- Drives a lit propeller on a toy robot's head, and carries its return current, under 0.1 A, to a spring wiper at 169 mm height.
- Heights from the floor, with the shaft upright:
  - lower bearing, 70.8 to 73.1 mm, bore 2.15 mm
  - loose gear, 73.7 to 79 mm, bore 2.06 mm. A spring of 3.3 mm outside and 2.3 mm inside presses it down with 11 N when it fills 78.5 to 83.2 mm. The gear must slip at about 0.003 N m
  - gearbox roof, 84.1 to 86.6 mm, bore 2.65 mm
  - plastic hub, 186 to 193.6 mm, bore 1.97 mm, must turn with the shaft
  - a push-on contact on top of the hub; an LED's leads pass over it from 196.7 mm up
- The shaft must not lift out or drop.
- 665 rpm, 200,000 a year.

The torque is tiny, so plain heading steel is enough, and it conducts the current as well. It is nickel-plated once the knurl is rolled and the groove is cut, for rust under the wiper would break the contact. I form the shaft from 2.5 mm wire, with 2 mm ends and one headed collar.

The collar, 3.6 mm across at 83.2 to 83.9 mm, does two jobs: the spring pushes against it, and it stops 0.2 mm under the gearbox's roof. The spring and the gear go on from below, so the lower stop has to be removable. That is an E-clip in a groove 1.5 mm across and 0.45 mm wide. The groove is cut on a lathe after heading, the only cut on the piece. The clip also rides 0.2 mm above the lower bearing and keeps the shaft from dropping.

At the top, the shoulder at 186 mm stops the hub, and a knurl holds it. A plain 2 mm end would be only 0.03 mm larger than the hub's bore, and the scatter of the moulding can take that up. Over the knurl's twelve ridges it is 0.23 mm larger. The knurl is rolled 2.2 mm across from 187 to 193 mm, so that the tip stays smooth for the contact. The tip ends at 195.2 mm, leaving 1.6 mm for the contact.

The part in build123d (millimetres):

```python
"""Propeller shaft. It is nickel-plated once the knurl is rolled and the groove is cut."""

from build123d import *

HUB_STEM_Z = 186
KNURL_D = 2.2  # over its ridges
KNURL_Z = (187, 193)
PIN_D = 2
PROP_SHAFT_D = 2.5
PROP_GEAR_Z = (73.7, 76.7, 79)
PROP_SHAFT_Z = (71.1, 195.2)
SLIP_COLLAR_D = 3.6
SLIP_COLLAR_Z = (83.2, 83.9)
E_CLIP = (1.5, 4, 0.4)
E_CLIP_GROOVE = (PROP_GEAR_Z[0] - E_CLIP[2], PROP_GEAR_Z[0] + 0.05)


def box(x0, x1, z0, z1):
    return [(x0, z0), (x1, z0), (x1, z1), (x0, z1)]


def turned_body(profile, axis=Axis.Z):
    """A body of revolution from corners given as radius and place along the axis."""
    across = Plane(axis.position, z_dir=axis.direction).x_dir
    return Solid.revolve(Face(Wire.make_polygon([axis.position + across * r + axis.direction * h for r, h in profile])), 360, axis)


def shaft_profile(foot, *steps):
    """From its foot up, through steps given as diameter and upper end; both ends are pointed."""
    corners, z = [], foot
    for d, end in steps:
        corners, z = corners + [(d / 2, z), (d / 2, end)], end
    (low, _), *middle, (high, top) = corners
    return [(0, foot), (low - 0.25, foot), (low, foot + 0.4), *middle, (high, top - 0.4), (high - 0.25, top), (0, top)]


def propeller_shaft_profile():
    """The hub is pressed on against its shoulder. The collar seats the clutch's spring, and keeps the shaft in the gearbox."""
    return shaft_profile(PROP_SHAFT_Z[0], (PIN_D, SLIP_COLLAR_Z[0]), (SLIP_COLLAR_D, SLIP_COLLAR_Z[1]), (PROP_SHAFT_D, HUB_STEM_Z),
                         (PIN_D, PROP_SHAFT_Z[1]))


def round_piece(profile):
    with BuildPart() as piece:
        with BuildSketch(Plane.XZ):
            Polygon(*profile, align=None)
        revolve(axis=Axis.Z)
    return piece.part


with BuildPart() as shaft:
    add(round_piece(propeller_shaft_profile()))
    add(turned_body(box(E_CLIP[0] / 2, PIN_D, *E_CLIP_GROOVE)), mode=Mode.SUBTRACT)
    # The knurl that holds the hub: the corners of three square bars stand out of the wire as twelve ridges
    with Locations((0, 0, sum(KNURL_Z) / 2)):
        for turn in (0, 30, 60):
            Box(KNURL_D / 2 ** 0.5, KNURL_D / 2 ** 0.5, KNURL_Z[1] - KNURL_Z[0], rotation=(0, 0, turn))

result = shaft.part
```
